Two push buttons sit in the glass top of a household robot, each above a small switch on a board. Design the one part that serves both. Datum: the end of the switch's stem, z up.

- The stem is 3.5 mm across. It moves 0.25 mm at 1.6 N. The switch's body, 6 x 6 mm, ends at z -3.5.
- The button passes a 16.5 mm hole through deck and glass. The deck's underside is at z 1.0 and the glass ends at z 6.0.
- The top should lie level with the glass, and a finger should find it without looking.
- It must not fall out when the robot is turned over, nor need a fastening of its own.
- The second button's centre is 24 mm away.
- Fingers, cleaning cloths and now and then a hard thumb. 100,000 a year.

The deck itself can hold the button in. An 18 mm flange lies under the 16.5 mm hole, with its top at z 0.8; the 0.2 mm of play keeps the switch free of preload. The 16 mm crown ends at z 6.0, level with the glass, and is dished by 0.3 mm for the fingertip.

A central boss takes the stem in a 3.65 mm socket, 3 mm deep, which also centres the button. The boss ends 0.5 mm above the switch's body. The stem bottoms after 0.25 mm; if a hard press bends things by another 0.25, the boss lands on the body and shares the load.

Polycarbonate is tough and takes a gloss that suits the glass. The part is a moulded cup with walls of 1.3 to 1.4 mm. A core runs on through the boss up to the crown, so the boss is not solid behind the visible face. Its wall is still 1.8 mm thick where it meets the 1.4 mm crown, though; a glossy face allows about 0.8 mm, so a ring will sink into it. Before the mould is made, the boss must slim from 5.7 to 5.1 mm at its end and the 3.65 mm bore must run up to the crown, which leaves a wall of 0.8 mm there; a cross of 0.8 mm ribs in the bore, ending at z 0, then seats the stem.

The part in CadQuery (millimetres):

```python
"""Button. It sits on the tactile switch's stem, and its flange traps it under the deck; z = 0 is the stem's end."""

import math
import cadquery as cq

DRAFT = 0.6
HEIGHT = 76
BUTTON_D = 16
BOARD_T = 1.6
KEY_Z = 61.4
TACT_H = 7
TACT_D = 3.5


def ring(*corners):
    """A profile in radius and height, revolved about the z axis."""
    return cq.Workplane("XZ").polyline(corners).close().revolve(360, (0, 0), (0, 1))


def wider(length):
    """What the draft adds to a radius over a length."""
    return length * math.tan(math.radians(DRAFT))


top, r = HEIGHT - KEY_Z - BOARD_T - TACT_H, BUTTON_D / 2
cap = ring(
    (0, top - 0.3), (r - 1.8, top - 0.3), (r - 1.4, top), (r - 0.05, top), (r, 0.8), (r + 1, 0.8),
    (r + 1.02, -0.4), (r - 1.3, -0.4), (r - 1.35, top - 1.7), (0, top - 1.7),
)
cap = cap.faces(">Z").edges(cq.selectors.RadiusNthSelector(-1)).fillet(0.5)

# lands on the switch's body, and takes a hard press off the stem
post_r = (TACT_D + 2.2) / 2
post = ring((0, -3), (post_r, -3), (post_r + wider(top + 1.5), top - 1.5), (0, top - 1.5))

# the stem's socket with its lead-in, and a narrower hole above it
socket_r, hole_r, lead = (TACT_D + 0.15) / 2, (TACT_D - 1.2) / 2, 0.3
bore = ring(
    (0, -3), (socket_r + lead, -3), (socket_r, -3 + lead), (socket_r, 0),
    (hole_r + wider(top - 1.7), 0), (hole_r, top - 1.7), (0, top - 1.7),
)

result = cap.union(post).cut(bore)
```
